- The cap closes the filling hole of a small oil tank and lets the tank breathe.
- The hole is threaded M8 × 0.5 through a 3 mm lid. Datum: the lid's top, on the hole's axis.
- Air flow: up to 0.25 l/min in or out, with no noticeable pressure in the tank.
- Opened and closed by fingers, without a tool.
- A filter body of 13 mm diameter stands 18.4 mm from the axis, and fingers need 5 mm beside it.
- Hydraulic oil, dusty halls.
- 300 a year.

Turned from aluminium bar in one piece, the cap has a thread, a shoulder, a knurl and a hole with a seat for a filter.

The head is 12 mm across and 4.5 mm high, room enough for two fingers. It leaves 18.4 - 6 - 6.5 = 5.9 mm to the filter. Its flat underside seats on the lid. Its rim has a straight knurl of 0.6 mm pitch, 0.25 mm deep and 12 mm across its tips. On a smooth rim oily fingers would slip: pressing with 20 N at a friction of 0.1, they would turn it with 2 x 0.1 x 20 x 6 = 24 N mm, while dry ones at 0.4 can have closed it with 96 N mm. Skin pressed into the knurl must climb flanks of 45 degrees to slip, which even with oil takes (1 + 0.1) / (1 - 0.1) = 1.2 times the press: up to 2 x 1.2 x 20 x 6 = 288 N mm. Dry fingers gain from the knurl too: at (1 + 0.4) / (1 - 0.4) = 2.3 times the press they can have closed the cap with 2 x 2.3 x 20 x 6 = 552 N mm. To open it then, oily ones must press with 20 x 552 / 288 = 38 N, which two fingers can do; on a smooth rim it would be 20 x 96 / 24 = 80 N, too much for many.

The stud is 4 mm long. Its first millimetre is a relief, so the shoulder closes fully. The next 2 mm engage the lid with four turns of the 0.5 mm pitch, and the end is chamfered to find the hole.

A 1.5 mm vent runs through the axis. At 0.25 l/min the air moves at 4170 mm³/s / 1.77 mm² = 2.4 m/s, which costs only a few pascals. Left bare, it would let grit of up to 1.5 mm fall straight into the oil; in dusty halls that won't do. So the top of the head has a seat for a filter, 6 mm across and 2.5 mm deep, and a disc of felt, 2 mm thick and cut 6.5 mm across, is pressed in. The seat's floor has a recess, 5 mm across and 0.5 mm deep, or the felt would lie flat on it and pass air only at the mouth of the vent. That leaves 4.5 - 2.5 - 0.5 = 1.5 mm of head under it. Air passes the felt over the recess at only 4170 / 19.6 = 213 mm/s, which costs some 150 Pa, 0.0015 bar. Felt doesn't hold oil back, so a tank laid on its side will still drip, and the finest dust can still get in. A disc that is clogged or soaked with oil must be changed.

The model, in FreeCAD:

```python
"""Filler cap."""

import FreeCAD as App
import Part
from FreeCAD import Vector

FILLER_M = 8
VENT = 1.5
RELIEF = 1
KNURL_TEETH, KNURL_DEPTH = 63, 0.25  # 0.6 mm pitch
FELT_D, FELT_SEAT = 6, 2.5  # seat for a pressed-in disc of felt, 2 mm thick
RECESS_D, RECESS = 5, 0.5  # lets air through the felt all over it

ORIGIN, Z = Vector(0, 0, 0), Vector(0, 0, 1)


def turned(*profile, start=0):
    """Revolves a profile of (radius, z) about Z, from the angle start."""
    points = [Vector(x, 0, z) for x, z in profile]
    face = Part.Face(Part.makePolygon(points + points[:1]))
    return face.rotated(ORIGIN, Z, start).revolve(ORIGIN, Z, 360)


r, seat = FILLER_M / 2, 4.5 - FELT_SEAT
# The seam lies in a groove, so that it splits no tooth
body = turned(
    (VENT / 2, seat - RECESS), (RECESS_D / 2, seat - RECESS), (RECESS_D / 2, seat),
    (FELT_D / 2, seat), (FELT_D / 2, 4.5), (5.5, 4.5), (6, 4), (6, 0),
    (r - 0.4, 0), (r - 0.4, -RELIEF), (r, -RELIEF), (r, -3.6), (r - 0.4, -4), (VENT / 2, -4),
    start=180 / KNURL_TEETH,
)

# grooves of 90 degrees
corners = [
    Vector(6 - KNURL_DEPTH, 0, -5),
    Vector(6, -KNURL_DEPTH, -5),
    Vector(6 + KNURL_DEPTH, 0, -5),
    Vector(6, KNURL_DEPTH, -5),
]
groove = Part.Face(Part.makePolygon(corners + corners[:1])).extrude(Vector(0, 0, 10))
grooves = [groove.rotated(ORIGIN, Z, (k + 0.5) * 360 / KNURL_TEETH) for k in range(KNURL_TEETH)]

result = body.cut(grooves)
Part.show(result)
```
